Dust must not slip past the air filter of a sweeper robot into its fan. The filter is pushed up from below into a plastic housing and held there by two turn buttons; we need the seal between them.

Datum: the filter's centre and the top of its frame.
- Filter frame: 300 × 200 mm outside, corner radius 6, with a flat rim 8 mm wide.
- Housing: a flat step 2.66 mm above the frame's top. It reaches 5.5 mm inward from the filter's outline.

The buttons close by thumb, so the seal may push back only lightly. Flatness of both faces can vary by half a millimetre. The filter comes out every week, and the seal should stay in the housing when it does. Fine dry dust, suction from a 60 W fan. 3,000 a year.

The gap is 2.66 mm and may vary by half a millimetre, so the seal has to be thicker than the gap and soft. Foam 4 mm thick is squeezed by a third. If the gap opens to 3.2 mm it is still pressed by a fifth, and soft foam asks little of the thumb.

It is a plain frame, 300 × 200 mm outside and 6 mm wide. That lies on the filter's 8 mm rim without hanging into the air's way, and covers the housing's 5.5 mm step. The outer corners follow the filter's radius of 6.

A steel-rule die cuts it in one stroke, in one piece, so there are no butt joints for dust to find. It is glued to the housing's step, so it stays up when the filter drops out.

The part in FreeCAD (millimetres):

```python
"""Filter seal, drawn unsqueezed. The filter's centre lies at x = y = 0; z counts from the ground under the robot, so the top of the filter's frame is at z = 335."""

import FreeCAD as App
import Part
from FreeCAD import Vector

SHEET = 2.66


def prism(width, length, radius, start, end):
    """An upright block centred on x = y = 0, with its vertical edges rounded."""
    box = Part.makeBox(width, length, end - start, Vector(-width / 2, -length / 2, start))
    upright = [e for e in box.Edges if e.BoundBox.ZLength > (end - start) / 2]
    return box.makeFillet(radius, upright)


CEILING_Z = 310
CEILING_TOP = CEILING_Z + SHEET
FILTER_W = 300
FILTER_L = 200
FILTER_H = 25
FILTER_SEAL = 4
PLENUM_STEP = CEILING_TOP + FILTER_H  # the foam between it and the filter is squeezed by a third

seal = prism(FILTER_W, FILTER_L, 6, PLENUM_STEP - FILTER_SEAL, PLENUM_STEP)
seal = seal.cut(prism(FILTER_W - 2 * 6, FILTER_L - 2 * 6, 3, PLENUM_STEP - FILTER_SEAL, PLENUM_STEP))

result = seal
Part.show(result)
```
